- Twelve 4 mm steel balls lock a prosthetic hand's wrist plug into its socket. When the hand is off, nothing outside holds the balls. This part must keep them in.
- Datum: the plug's axis, and x = 0 at the wrist face, with the plug pointing to minus x.
- The plug is 32.86 mm across from x = -18.8 to x = -7.8, where it steps up to 33.9 mm.
- The balls sit evenly spaced at x = -11, in radial holes. Locked, their centres lie 15.7 mm from the axis, and they must stand out far enough to enter a groove.
- The plug slides into a 34 mm bore.
- Load: the balls' own weight, and a cam that pushes them outward in a loose hand.
- Sweat and grease are present.
- Needed: 250 a year.

There is just over half a millimetre between plug and bore, so the part is a thin sleeve: 32.9 mm inside, 33.9 mm outside, 11 mm long. It fills the plug's step and ends flush with the larger diameter.

Its twelve holes are 3.9 mm, a tenth less than the balls. A ball meets the hole's edge when its centre is about 15.9 mm from the axis. That is 0.2 mm beyond its locked place, so the sleeve never carries the locking load, yet a ball can't fall out. Locked, each ball still stands 0.75 mm proud.

With a 0.5 mm wall the edge of each hole does the work, so I use 303 stainless steel, which also stands sweat. It is turned and parted from tube, then drilled and reamed on a mandrel that supports the wall. A small chamfer at the free end leads the plug into its bore. The sleeve is bonded on.

CAD program (build123d, mm):

```python
"""Ball cage. Its holes are smaller than the lock balls, and keep them in a loose hand."""

import math
from build123d import *

LEAD_IN = 0.3
PLUG_D = 34
PLUG_END = -20
CROWN_SEAT = (31.2, 2)
CROWN_THICK = 3.2
LOCK_BALLS = 12
LOCK_AT = -11
CAGE_BORE, CAGE_FRONT, CAGE_HOLE = 32.9, -7.8, 3.9
ADD = Mode.ADD
CUT = Mode.SUBTRACT
X = Vector(1, 0, 0)


def polar(radius, angle, about=(0, 0)):
    return about[0] + radius * math.cos(math.radians(angle)), about[1] + radius * math.sin(math.radians(angle))


def cornered(corners):
    """A polygon of (x, y) or (x, y, corner radius)."""
    with BuildSketch() as sketch:
        with BuildLine():
            Polyline(*[c[:2] for c in corners], close=True)
        make_face()
        for x, y, radius in (c for c in corners if len(c) > 2 and c[2]):
            fillet(sketch.vertices().sort_by_distance((x, y, 0))[0], radius)
    return sketch.sketch


def spun(profile, axis=Axis.Z, mode=ADD):
    """Revolves a closed profile of (diameter, place along the axis)."""
    if axis == Axis.X:
        return revolve(cornered([(at, d / 2) for d, at in profile]), axis, mode=mode)
    return revolve(Plane.XZ * cornered([(d / 2, at) for d, at in profile]), axis, mode=mode)


def bore(at, along, diameter, depth, point=False, sink=0):
    """A hole from a place; point: it ends in the drill's cone; sink: the diameter of its 90 degree countersink."""
    mouth = [(sink / 2, 0), (diameter / 2, (sink - diameter) / 2)] if sink else [(diameter / 2, 0)]
    section = cornered([(0, 0), *mouth, (diameter / 2, depth), (0, depth + 0.3 * diameter * point)])
    revolve(Plane(at, z_dir=along).location * (Plane.XZ * section), Axis(at, along), mode=CUT)


def rod_profile(diameter, start, end, edge=LEAD_IN):
    return [(diameter - 2 * edge, start), (diameter, start + edge), (diameter, end - edge), (diameter - 2 * edge, end)]


def round_piece(profile, hole=0, axis=Axis.Z):
    """A piece turned to a profile of (diameter, place), with a hole right through."""
    with BuildPart() as part:
        spun([(hole, profile[0][1]), *profile, (hole, profile[-1][1])], axis)
    return part.part


CROWN_BACK = PLUG_END + CROWN_THICK
PLUG_RIM = CROWN_BACK - CROWN_SEAT[1]
CAGE = [*rod_profile(PLUG_D - 0.1, PLUG_RIM, 0, 0.15)[:2], (PLUG_D - 0.1, CAGE_FRONT)]
LOCK_ANGLES = [360 * k / LOCK_BALLS for k in range(LOCK_BALLS)]


def radially(x, radius, angle):
    """A place at that radius from the wrist's axis, and the way toward the axis."""
    out = Vector(0, *polar(1, angle))
    return X * x + out * radius, -out


with BuildPart() as part:
    add(round_piece(CAGE, CAGE_BORE, Axis.X))
    for angle in LOCK_ANGLES:
        bore(*radially(LOCK_AT, PLUG_D / 2, angle), CAGE_HOLE, 2)

result = part.part
```
